- The point in a 400 V cabinet where the incoming protective earth meets the cabinet's own earthing.
- It lies flat on a galvanised steel plate. Datum: the bar's centre on that plate, y along the bar.
- M5 screws hold it to the plate at y +40 and -40.
- At y +15 it takes an M8 bolt with the lug of the 16 mm2 feeder earth.
- At y -15 it takes an M6 bolt with the lug of the 16 mm2 bond to the cabinet.
- Behind both bolts the plate has clearance holes of 9.5, so their tips may pass.
- The plate's edge is 20 mm to one side.
- Current flows only in a fault. Indoors, -5 to 40 C, with no upkeep for years.
- 1,000 a year.

Two lugs need one solid joint that never carries less than their cables. A length of flat copper does that with no tooling: sawn, then drilled and tapped in a jig.

The bar is 20 x 100 x 5. At its weakest, beside the M8 thread, (20 - 8) x 5 = 60 mm2 remain, nearly four times the 16 mm2 of the cable.

The 5 mm thickness also holds the threads, four turns of M8 and five of M6, so no loose nuts are needed behind the plate. Each lug has its own bolt, 30 mm from the other, and one can be undone while the other stays tight. The fixing holes are 5.5, plain, near the ends.

Against bare copper the plate's zinc would corrode where damp air reaches the joint. The bar is therefore tinned all over.

The part in CadQuery (millimetres):

```python
"""Earth bar."""

import cadquery as cq

EARTH_BAR = (20, 100, 5)
EARTH_FIXING = 80
EARTH_TAPS = 30
CLEARANCE = {3: 3.4, 4: 4.5, 5: 5.5, 6: 7}

bar = (
    cq.Workplane("XY")
    .rect(EARTH_BAR[0], EARTH_BAR[1])
    .extrude(EARTH_BAR[2])
)
holes = (
    cq.Workplane("XY")
    .pushPoints([(0, -EARTH_FIXING / 2), (0, EARTH_FIXING / 2)])
    .circle(CLEARANCE[5] / 2)
    .extrude(EARTH_BAR[2])
)
feeder_tap = cq.Workplane("XY").center(0, EARTH_TAPS / 2).circle(8 / 2).extrude(EARTH_BAR[2])  # M8, for the feeder's earth
body_tap = cq.Workplane("XY").center(0, -EARTH_TAPS / 2).circle(6 / 2).extrude(EARTH_BAR[2])  # M6, for the bond to the body

result = bar.cut(holes).cut(feeder_tap).cut(body_tap)
```
